One motor of a toy quadcopter has to be carried out from the fuselage, with its leads hidden. From the motor's axis (x negative inboard, z up from the foot's underside), the can is 7 mm across, stands from z 6.2 to 26.2 with its shaft upward, and gives off about 1 W. The fuselage starts at x −26 with an opening 5.3 mm wide, from z 19.2 to 26.05, whose lowest 0.8 mm the cover fills; inside, a 2.8 mm boss with a pilot for a 1.4 mm screw reaches z 24.5 at x −31. A guard's open collar, 10.75 mm in bore, comes up from below to z 18.8 to 23, with 2.15 mm keyways at ±40° from outboard. A cover closes the underside at z 20, hooking on at x −11.5 and −17.5, and its 8.9 mm foot plugs the bottom at z 3, with barbs at z 5.05 on both sides. Falls push up at the motor with 10 N; beyond that it should bend, not shatter. Yearly need: 400,000.

PP bends before it breaks, and injection moulding suits 400,000 a year. The arm is a channel open below, 5 mm wide and 6 mm high, with 3 mm inside for the leads. Where it leaves the fuselage its section is about 13 mm³, so 10 N at 26 mm gives 20 MPa, under PP's yield of about 30.

It runs on to x −33.3 at full section, drops over the boss and is screwed through a 1.5 mm pad.

The pod's bore is 9 mm at the mouth, which leaves air round the can. Four crush ribs, 6.8 mm across at the top, grip the can's upper 9 mm. Windows at the top and slots at the foot let the heat out. The two side slots end in sills at z 4.8 for the foot's barbs, and need slides in the mould.

Two lugs key the guard's collar, and a ramped barb snaps in under it. Small ledges on the arm's sides take the cover's hooks.

CAD program (CadQuery, mm):

```python
"""Arm."""

import math
import cadquery as cq

DRAFT = 1.0
RIB_DRAFT = 0.6  # ribs, posts and bores
SHUT_OFF = 3.0  # edges of notches and windows, along which the mould's halves shut on each other
GAP = 0.15  # between mouldings that key into each other
CLEAR_D = 1.6
BOSS_D = 3.0
OPENING_R = 26
POD_R, POD_BORE_R, POD_BOTTOM, POD_WIDEST, POD_TOP, POD_ROOF = 5.45, 4.5, 3, 23.3, 27, 0.8
POD_WINDOW_W, POD_WINDOW_Z, POD_SLOT_W, POD_SLOT_Z, POD_OPENINGS = 2.6, 24.2, 2.8, 10.5, (-90, 0, 90)
POD_SILL = 4.8  # lower end of the two side slots, over which the foot hooks
LUG_ANGLE, LUG_W, LUG_Z = 40, 2, 20.2
POD_BARB, POD_BARB_W, POD_BARB_Z = 0.55, 2.2, 12  # ramp on the pod, over which the guard's collar snaps
CRUSH_R, CRUSH_W, CRUSH_Z, CRUSH_LEAD, CRUSH_ANGLES = 3.4, 0.9, 14, 3, (45, 135, 225, 315)  # ribs that grip the motor
ARM_W, ARM_TOP, ARM_BOTTOM, ARM_ROOT, CHANNEL_W, ARM_EDGE_R = 5, 26, 20, -27.1, 3.0, 1.6
ARM_COLLAR, ARM_COLLAR_T = 0.6, 0.9
TENON_X = -28
ARM_END = -33.3
END_WALL = 0.75
ARM_SCREW_X = -31
SCREW_PAD_T = 1.5
SPINE = [(ARM_ROOT, ARM_BOTTOM), (-7.3, ARM_BOTTOM), (-6.9, 11), (-5.4, 8), (-5.2, POD_BOTTOM)]  # seam of the wire cover
SPINE_R = 2
CLIPS = (-17.5, -11.5)
CLIP_W = 1.2
CLIP_PAD = (3, 1.4, 0.4)  # raised field between the clip's prongs
FOOT_H = 1.6
CLIP_BARB = 0.5
MOTOR_TOP = POD_TOP - POD_ROOF
NECK_R = 1.6
COLLAR_Z = 18.8


def tan(degrees):
    return math.tan(math.radians(degrees))


def outline(corners):
    """A polygon of (x, y) or (x, y, radius) corners."""
    sketch = cq.Sketch().polygon([corner[:2] for corner in [*corners, corners[0]]])
    for x, y, *radius in corners:
        if radius:
            sketch = sketch.reset().vertices(cq.selectors.NearestToPointSelector((x, y, 0))).fillet(radius[0])
    return sketch.reset()


def across(corners, width):
    """A side view, extruded to both sides of its plane."""
    return cq.Workplane("XZ").workplane(offset=-width / 2).placeSketch(outline(corners)).extrude(width)


def along_arm(corners, x0, x1):
    return cq.Workplane("YZ").workplane(offset=x0).placeSketch(outline(corners)).extrude(x1 - x0)


def turned(body, angle):
    return body.rotate((0, 0, 0), (0, 0, 1), angle)


def beyond(x, z, angle):
    """All that lies on the +x side of a plane through (x, z), which leans toward -x by angle as it rises."""
    low, high = (x - (level - z) * tan(angle) for level in (-10, 40))
    return across([(low, -10), (20, -10), (20, 40), (high, 40)], 40)


def pod_radius(z):
    return POD_R - (POD_WIDEST - z) * tan(RIB_DRAFT)


def lug():
    """A key on the pod, which clocks and stops the guard's collar."""
    half = LUG_W / 2
    corners = [(-half, LUG_Z, half - 0.1), (half, LUG_Z, half - 0.1), (half, POD_WIDEST), (-half, POD_WIDEST)]
    return along_arm(corners, POD_R - 0.4, POD_R + 0.8)


def arm_section(grow=0.0, bottom=ARM_BOTTOM, edge=ARM_EDGE_R):
    """The arm seen from its root, with draft from its widest line."""
    half, radius = ARM_W / 2 + grow, edge + grow
    low, high = (half - abs(z - POD_WIDEST) * tan(RIB_DRAFT) for z in (bottom, ARM_TOP + grow))
    return [(-low, bottom), (low, bottom), (half, POD_WIDEST), (high, ARM_TOP + grow, radius), (-high, ARM_TOP + grow, radius), (-half, POD_WIDEST)]


def collar_view():
    """Side view of the collar at the arm's root, with draft from its widest line."""
    x, lean = -OPENING_R + 2 * GAP, 5 * tan(RIB_DRAFT)
    inner = [(x + lean, POD_WIDEST - 5), (x, POD_WIDEST), (x + lean, POD_WIDEST + 5)]
    return across([*inner, *((2 * x + ARM_COLLAR_T - u, z) for u, z in reversed(inner))], 10)


def spine():
    """All that lies above and outboard of the cover's seam."""
    corners = [(ARM_END - 9, ARM_BOTTOM), (*SPINE[1], SPINE_R), *SPINE[2:], (SPINE[-1][0], -3), (9, -3), (9, 32), (ARM_END - 9, 32)]
    return across(corners, 16)


def arm_room():
    """The pod's bore and the wire channel"""
    low, high = (CHANNEL_W / 2 + (POD_WIDEST - z) * tan(RIB_DRAFT) for z in (0, ARM_TOP))
    top = ARM_TOP - POD_ROOF
    seat = POD_BOTTOM + FOOT_H
    bore = (
        cq.Workplane("XZ")
        .polyline([(0, 0), (POD_BORE_R, 0), (POD_BORE_R, seat), (POD_BORE_R - (MOTOR_TOP - seat) * tan(RIB_DRAFT), MOTOR_TOP), (0, MOTOR_TOP)])
        .close()
        .revolve(360, (0, 0, 0), (0, 1, 0))
    )
    pad_z = ARM_TOP - SCREW_PAD_T
    screw_pad = along_arm([(-ARM_W, pad_z), (ARM_W, pad_z), (ARM_W, ARM_TOP), (-ARM_W, ARM_TOP)], ARM_END, ARM_SCREW_X + BOSS_D / 2)
    channel = (
        along_arm([(-low, 0), (low, 0), (high, top, 0.6), (-high, top, 0.6)], ARM_END, -2)
        .intersect(beyond(ARM_END + END_WALL, pad_z, -RIB_DRAFT))
        .cut(screw_pad)
    )
    return bore.union(channel)


def pod_slot():
    """The outboard slot, which is open to the pod's mouth."""
    low = POD_SLOT_W / 2 + POD_SLOT_Z * tan(DRAFT)
    return along_arm([(-low, 0), (low, 0), (POD_SLOT_W / 2, POD_SLOT_Z, 0.6), (-POD_SLOT_W / 2, POD_SLOT_Z, 0.6)], 3, 7)


def side_slot(side):
    """A slot in the pod's side, which ends in a sill for the foot's hook."""
    half = POD_SLOT_W / 2
    low = half + (POD_SLOT_Z - POD_SILL) * tan(DRAFT)
    slot = along_arm([(-low, POD_SILL), (low, POD_SILL), (half, POD_SLOT_Z, 0.6), (-half, POD_SLOT_Z, 0.6)], POD_BORE_R - 0.5, 7)
    return turned(slot, 90 * side)


def pod_window(angle):
    low, high = (POD_WINDOW_W / 2 + (z - MOTOR_TOP) * tan(SHUT_OFF) for z in (POD_WINDOW_Z, POD_TOP + 1))
    corners = [(-low, POD_WINDOW_Z, low - 0.1), (low, POD_WINDOW_Z, low - 0.1), (high, POD_TOP + 1), (-high, POD_TOP + 1)]
    return turned(along_arm(corners, 3, 7).intersect(beyond(3.3, POD_TOP, SHUT_OFF)), angle)


def pod_flat():
    """A flat behind the guard's collar, down which the mould reaches the top of the barb"""
    z, top, half = COLLAR_Z - GAP, POD_WINDOW_Z + 1, POD_BARB_W / 2 + 0.1
    high = half + (top - z) * tan(SHUT_OFF)
    flat = along_arm([(-half, z), (half, z), (high, top), (-high, top)], POD_BORE_R, POD_R + 2)
    return flat.intersect(beyond(pod_radius(z) - 0.15, z, RIB_DRAFT))


def crush_rib():
    """A rib with a lead-in, which widens upward."""
    top = MOTOR_TOP + 0.2
    low, high = (CRUSH_W / 2 + (z - MOTOR_TOP) * tan(RIB_DRAFT) for z in (CRUSH_Z, top))
    grip = [(CRUSH_R + (MOTOR_TOP - z) * tan(RIB_DRAFT), z) for z in (CRUSH_Z + CRUSH_LEAD, POD_TOP)]
    can = (
        cq.Workplane("XZ")
        .polyline([(0, CRUSH_Z), (CRUSH_R + 0.5, CRUSH_Z), *grip, (0, POD_TOP)])
        .close()
        .revolve(360, (0, 0, 0), (0, 1, 0))
    )
    return along_arm([(-low, CRUSH_Z), (low, CRUSH_Z), (high, top), (-high, top)], CRUSH_R - 0.3, POD_BORE_R + 0.3).cut(can)


def at_clips(section, length):
    """A section across the arm, at each of the cover's four prongs."""
    return [along_arm([(side * y, z) for y, z in section], x - length / 2, x + length / 2) for x in CLIPS for side in (1, -1)]


def make_arm():
    """Arm and motor pod, drawn as the front left one."""
    profile = [(0, POD_BOTTOM), (pod_radius(POD_BOTTOM), POD_BOTTOM), (POD_R, POD_WIDEST), (POD_R - 0.1, POD_TOP, 0.6), (0, POD_TOP)]
    pod = cq.Workplane("XZ").placeSketch(outline(profile)).revolve(360, (0, 0, 0), (0, 1, 0))

    # the arm, and the web that it sends down the pod
    arm = (
        along_arm(arm_section(bottom=POD_BOTTOM), TENON_X, -3)
        .union(along_arm(arm_section(bottom=POD_BOTTOM, edge=0.4), ARM_END, TENON_X))
        .intersect(beyond(ARM_END, POD_WIDEST, DRAFT))
        .union(along_arm(arm_section(ARM_COLLAR), ARM_END, -3).intersect(collar_view()))
        .intersect(spine())
    )
    clip_pad = (
        cq.Workplane("XY")
        .box(CLIP_PAD[0], ARM_W + 2 * CLIP_PAD[2], CLIP_PAD[1], centered=(True, True, False))
        .translate((sum(CLIPS) / 2, 0, POD_WIDEST - CLIP_PAD[1]))
    )
    part = pod.union(arm).union(clip_pad).cut(arm_room())

    # crush ribs, with a lead-in, that grip the upper 9 of the can
    rib = crush_rib()
    for angle in CRUSH_ANGLES:
        part = part.union(turned(rib, angle))

    for angle in (LUG_ANGLE, -LUG_ANGLE):
        part = part.union(turned(lug(), angle))

    floor = ARM_W / 2 - CLIP_BARB  # ledges for the cover's hooks
    for ledge in at_clips([(floor, POD_WIDEST), (ARM_W, POD_WIDEST), (ARM_W, ARM_TOP + 1), (floor - 0.05, ARM_TOP + 1)], CLIP_W):
        part = part.cut(ledge)

    z, wall = COLLAR_Z - GAP, pod_radius(COLLAR_Z)
    barb = [(wall - 0.4, POD_BARB_Z), (wall - 0.2, POD_BARB_Z), (wall + POD_BARB, z - 0.8), (wall + POD_BARB, z), (wall - 0.4, z)]
    part = part.union(across(barb, POD_BARB_W)).cut(pod_flat())

    for opening in [pod_slot(), side_slot(1), side_slot(-1), *(pod_window(angle) for angle in POD_OPENINGS)]:
        part = part.cut(opening)

    neck = cq.Workplane("XY", origin=(0, 0, MOTOR_TOP - 1)).circle(NECK_R + 0.4).extrude(POD_ROOF + 2)
    screw = cq.Workplane("XY", origin=(ARM_SCREW_X, 0, ARM_TOP - SCREW_PAD_T - 1)).circle(CLEAR_D / 2).extrude(SCREW_PAD_T + 2)
    return part.cut(neck).cut(screw)


result = make_arm()
```
